- Closes one end of a brake magnet's tube and forms the fixed pole. Datum: the tube's end face, z outwards.
- Tube: 128 outside, 106 H7 bore, six M5 threads on a 116 circle, 10 mm deep.
- The pole face must lie at z = -21.2, opposite a 70 mm plunger.
- Coil: its end is at z = -5.5, its bore at least 71.4. A 100 x 3 O-ring must press on it, squeezed to 2.4, and seal the tube.
- Rod: 16 mm, on the axis, in a lined bush 18 outside and 25 long, with a lip seal 24 x 4 flush with the outside.
- A push disc's hub comes to z = 15.
- Flux 4.3 mWb. Outward load 4.4 kN when the hand release is forced.
- 6,000 a year.

Pole, spigot and bush seat must share one axis, so the cap is one piece of S235, turned from bar and painted outside.

The pole is 70 mm across to match the plunger, and 21.2 long. Flux leaves it through the plate, which is 10 mm plus a 5 mm spigot. At the pole's edge that gives π × 70 × 15 = 3,300 mm² and 1.3 T.

The spigot is 105.92 mm for its first 3.1 mm, then steps to 98. The O-ring sits in this step, between the cap and the coil, with 2.4 mm of room. One ring thus clamps the coil and seals the joint.

Six M5 x 12 screws hold the cap. Forced release loads each with 4,400 / 6 = 730 N, about 52 MPa. Their heads sink 0.5 mm below the face. The 18 mm bore runs through to the pole, and opens to 24 mm for the seal.

The part in CadQuery (millimetres):

```python
"""End cap."""

import cadquery as cq

SHELL_D, SHELL_L = 128, 176
BORE = 106
EDGE = 0.5
LIFT, RESERVE = 2, 1  # the plunger's travel: to lift the brake, and in reserve for lining wear
STROKE = LIFT + RESERVE
SHIM_T = 0.3
POLE_D = 70
PLUNGER_L = 57.5
THRUST_T = 3
CAP_T = 10
SPIGOT_L, SPIGOT_PLAY = 5, 0.08
REBATE_D, REBATE_L = 98, 1.9  # O-ring 100 x 3, squeezed to 2.4: it clamps the coil and seals the cap
CAP_PCD, CAP_SCREWS, CAP_HOLE, CAP_SINK, CAP_SINK_L = 116, 6, 5.5, 9.5, 5.5  # ISO 4762 M5
BUSH_D = 18
SEAL_D = 24
SEAL_L = 4
CAM_T = 6
PLUNGER_X = CAM_T / 2 + THRUST_T
POLE_X = PLUNGER_X + PLUNGER_L + STROKE + SHIM_T
POLE_L = SHELL_L / 2 - POLE_X

spigot = (
    cq.Workplane("XY")
    .circle((BORE - SPIGOT_PLAY) / 2)
    .extrude(REBATE_L - SPIGOT_L)
    .faces("<Z").edges().chamfer(EDGE)
)

cap = (
    cq.Workplane("XY")
    .circle(SHELL_D / 2)
    .extrude(CAP_T)
    .union(spigot)
    .union(cq.Workplane("XY").circle(REBATE_D / 2).extrude(-SPIGOT_L))
    .union(cq.Workplane("XY").circle(POLE_D / 2).extrude(-POLE_L))
    .faces(">Z").workplane(origin=(0, 0, CAP_T))
    .cboreHole(BUSH_D, SEAL_D, SEAL_L)
    .faces("<Z or >Z").edges().chamfer(EDGE)
    .faces(">Z").workplane(origin=(0, 0, CAP_T))
    .polarArray(CAP_PCD / 2, 0, 360, CAP_SCREWS)
    .cboreHole(CAP_HOLE, CAP_SINK, CAP_SINK_L)
)

result = cap
```
